Lab staff open a 40 L water tank about once a month to wipe it, often in wet gloves and always without tools. Design the cap for its rear opening.

Datum: the rim of the tank's neck, z outward.

- The neck has a 112 mm male thread of 3 mm pitch, from 8 to 20 mm below the rim. Above the thread, a 103.6 mm nose carries a 103 x 2.5 mm silicone O-ring that wants 20% squeeze. Between nose and thread lies a plain 107 mm land, from 4 to 8 mm below the rim. A 121 mm flange, 20 mm below the rim, stops the cap.
- Breaking the O-ring loose takes about 4 N m, from one hand.
- Up to 190 mm of water stands against the cap; there is no other pressure.
- It meets purified water and dilute bleach.
- Volume: 3,000 a year.

Wet gloves slip on a smooth rim, so the hand turns this cap by a bar across its face. The bar is 103 mm long and 33 mm wide at the cap's face, tapers by 3° a side and stands 20.5 mm proud. Pressed 9 mm from each end, it needs 4,000 / 85 = 47 N a side.

Water pressure is slight, so stiffness and cleaning decide the rest. Polypropylene stands bleach and is injection moulded with 4.5 mm walls. The bar is hollow with 3.5 mm walls, because a solid one would sink and cool slowly. Its hollow opens to the tank, so it has to be cleaned as well. A large fingertip is about 20 mm across, and glove and cloth add about 3 mm, so it needs 23 mm. The hollow is 27 mm wide at its mouth, 24 mm at its floor and 21.5 mm deep, so a gloved finger wipes it without a brush. A 17 mm bar would turn the cap as well, but its hollow would be 11 mm wide at the mouth and 8 mm at the floor, 15 mm too narrow.

The smooth bore is 107.6 mm, which leaves the O-ring a 2.0 mm gland. It lies ahead of the thread, so water does not reach the thread. The skirt is 20 mm deep and holds four turns of thread, which the mould forms on a sleeve that unscrews.

The part in build123d (millimetres):

```python
"""Hatch cap."""

from math import radians, tan
from build123d import *

VESSEL_WALL = 4.5
NOSE = 4
SEAL_STEP = 2.2
BOWL_D, HOUSING_D, HATCH_D = 91, 68, 112
NECKS = {BOWL_D: (9, 15), HOUSING_D: (4, 12), HATCH_D: (4, 12)}  # length of the plain land and of the thread
HATCH_BAR = (104, 34, 28)  # so wide that a gloved finger can wipe its hollow


def rise(run, angle):
    return run * tan(radians(angle))


def outline(*points):
    """A polygon; a third number rounds that corner."""
    with BuildSketch() as sketch:
        Polygon(*[p[:2] for p in points], align=None)
        for u, v, radius in (p for p in points if len(p) == 3 and p[2] > 0):
            fillet(sketch.vertices().sort_by_distance((u, v, 0))[0], radius)
    return sketch.sketch


def turned(*points):
    """A solid about Z from (radius, z) corners."""
    with BuildPart() as solid:
        with BuildSketch(Plane.XZ):
            add(outline(*points))
        revolve(axis=Axis.Z)
    return solid.part


def neck_length(d):
    return NOSE + sum(NECKS[d])


def closure(d, height, features, blend=0):
    """A domed cap for that neck. Its bore squeezes the O-ring by a fifth, ahead of the thread, which stays dry."""
    r, seal, start, skirt = d / 2, d / 2 - SEAL_STEP, 1 - NOSE - NECKS[d][0], -neck_length(d)
    crown, top = seal - rise(height, 1), height + VESSEL_WALL
    with BuildPart() as cap:
        add(turned((0, skirt), (r + VESSEL_WALL, skirt), (r + VESSEL_WALL - 0.2, start + 1), (seal + VESSEL_WALL, start + 6),
                   (crown + VESSEL_WALL, top, top - 1.5), (0, top)))
        add(features)
        if blend:
            fillet(cap.edges(Select.NEW), blend)
        add(turned((0, skirt), (r, skirt), (r, start), (seal + 0.5, start), (seal + 0.07, start + 1.5), (seal - 0.04, 0),
                   (crown, height, height - 1.5), (0, height)), mode=Mode.SUBTRACT)
    return cap.part


def bar(wall):
    with BuildPart() as solid:
        with BuildSketch():
            RectangleRounded(HATCH_BAR[0] - 2 * wall, HATCH_BAR[1] - 2 * wall, 9 - wall)  # straight to where the hand presses
        extrude(amount=HATCH_BAR[2] - wall, taper=3)
        fillet(solid.edges().group_by(Axis.Z)[-1], 5 - wall)
    return solid.part

with BuildPart() as cap:  # the hand turns it by a hollow cross bar
    add(closure(HATCH_D, 3, bar(0)))
    add(bar(3.5), mode=Mode.SUBTRACT)

result = cap.part
```
